Needed: the guide for the poppet of an air relief valve, 1,200 a year. It must guide the poppet, stop its lift, let the air out sideways and keep that air from the spring above.

Datum: the top of the valve's seat, on which the guide stands in a 14 mm hole. A bleed notch 1.6 mm wide runs across that top from the seat's hole to its rim, at any angle to the guide. A collar, 12 to 13.8 mm across, presses on its top 9 mm up, with about 1.25 kN.

- Poppet: stainless steel, 7.95 mm across, 7.6 mm at its chamfered top, 6.1 mm long above its shutting edge. Shut, that edge is 0.1 mm below the datum. It may lift 1.5 mm and must then pass 25 mm².
- Spring: 6 mm across, coming down from above into the poppet. The screw that sets it has a flange 11.5 mm across, which stops on the guide's top when the screw is fully in.
- Outlet: in the side of the hole, within about 6 mm of the datum.
- Seals: O-rings 7.8 x 1 on the poppet and 12 x 1 in the hole.

Peaks reach 3.3 MPa. The poppet moves in milliseconds.

Brass runs well against a steel poppet and turns cleanly, including the two fine grooves.

The bore is 8 mm, 0.05 mm over the poppet. It ends 7.5 mm up at a lip of 6.6 mm, which stops the poppet after 1.5 mm of lift and still lets the 6 mm spring through.

At full lift the poppet's edge is 1.4 mm above the seat. Four windows 4.5 mm wide then give 4 x 4.5 x 1.4 = 25 mm². They are 3 mm high, so the lift sets their opening. The foot is only 10.5 mm across, and a cone widens it to the rim at 6 mm, so air from every window can run round to the outlet.

In a plain 14 mm hole that way round is too narrow. Between foot, cone and hole it has 7.9 mm², so both ways and the one window at the outlet pass 2 x 7.9 + 6.3 = 22 mm² at most, 3 short of the need. A slimmer guide is no cure: 12.5 mm² each way, 6 mm high, takes a gap of 2.1 mm, which leaves 0.1 mm of brass round the poppet's O-ring. So the designer of the cover, which has the hole, is asked to widen it to 15.6 mm from the seat's top to 6 mm up, with a groove cutter that goes in through the 14 mm. Each way then has 12.7 mm², and the two pass 25 mm² by themselves, at whatever angle the guide stands. Above 6 mm the hole stays at 14 mm for the guide's rim and O-ring.

Both O-rings sit above the windows. Their grooves squeeze the outer one by 20% and the poppet's by about 17%, to limit friction.

The four legs are the tight spot. About 11 mm² stand on the seat, so the clamp puts some 120 MPa on them. If the seat's notch comes under a leg, that leg keeps only 1.15 mm² for its quarter of the clamp and bears some 270 MPa. Half-hard free-cutting brass yields at about 310 MPa, so the bar must be half-hard, not annealed.

CAD program (build123d, mm):

```python
"""Valve guide. Stands on the seat, guides the poppet and ends its lift; the air leaves through the windows in its foot."""

from math import radians, tan
from build123d import *

SLIP = 0.03
RUN = 0.05
SMALL_LEAD = 0.3
VALVE_BORE = 14  # at the rim; round the foot the cover's hole is to be 15.6, up to 6 above the seat
GUIDE_L, GUIDE_RIM_L, GUIDE_FOOT_D = 9, 3, 10.5
GUIDE_BORE, GUIDE_LIP_D = 8, 6.6  # the lip stops the poppet, whatever the setting
WINDOWS, WINDOW_W, WINDOW_H = 4, 4.5, 3  # 25 square mm are open at full lift
VALVE_GASKET_GROOVE, POPPET_SEAL_GROOVE = (6.8, 1.4, 12.4), (4.1, 1.4, 9.6)  # (start, width, root diameter): 20% and 17% of squeeze
SEAT_RIM_D = 8.3
SEAT_ANGLE = 60
POPPET_L = 6.1
POPPET_LIFT = 1.5
POPPET_D = GUIDE_BORE - RUN
POPPET_SINK = round((SEAT_RIM_D - POPPET_D) / 2 / tan(radians(SEAT_ANGLE)), 2)
GUIDE_BORE_L = POPPET_L - POPPET_SINK + POPPET_LIFT
UP = (Align.CENTER, Align.CENTER, Align.MIN)


def half_section(*corners):
    """The sketch of a body of revolution about z, from its corners as (diameter, z)."""
    with BuildSketch(Plane.XZ) as section:
        with BuildLine():
            Polyline([(d / 2, z) for d, z in corners], close=True)
        make_face()
    return section.sketch


def band(inner, outer, start, width):
    """The half section of a plain ring or groove."""
    return half_section((inner, start), (outer, start), (outer, start + width), (inner, start + width))


rim = VALVE_BORE - SLIP
with BuildPart() as guide:
    revolve(half_section(
        (GUIDE_BORE + 2 * SMALL_LEAD, 0), (GUIDE_FOOT_D, 0), (GUIDE_FOOT_D, WINDOW_H), (rim, GUIDE_L - GUIDE_RIM_L), (rim, GUIDE_L),
        (GUIDE_LIP_D, GUIDE_L), (GUIDE_LIP_D, GUIDE_BORE_L), (GUIDE_BORE, GUIDE_BORE_L), (GUIDE_BORE, SMALL_LEAD)), Axis.Z)
    chamfer(guide.edges().filter_by(GeomType.CIRCLE).group_by(Axis.Z)[-1].sort_by(SortBy.RADIUS)[0], SMALL_LEAD)
    start, width, root = VALVE_GASKET_GROOVE
    revolve(band(root, VALVE_BORE, start, width), Axis.Z, mode=Mode.SUBTRACT)
    start, width, root = POPPET_SEAL_GROOVE
    revolve(band(0, root, start, width), Axis.Z, mode=Mode.SUBTRACT)
    with PolarLocations(GUIDE_BORE / 2, WINDOWS):
        Box(GUIDE_BORE / 2, WINDOW_W, WINDOW_H, align=UP, mode=Mode.SUBTRACT)

result = guide.part
```
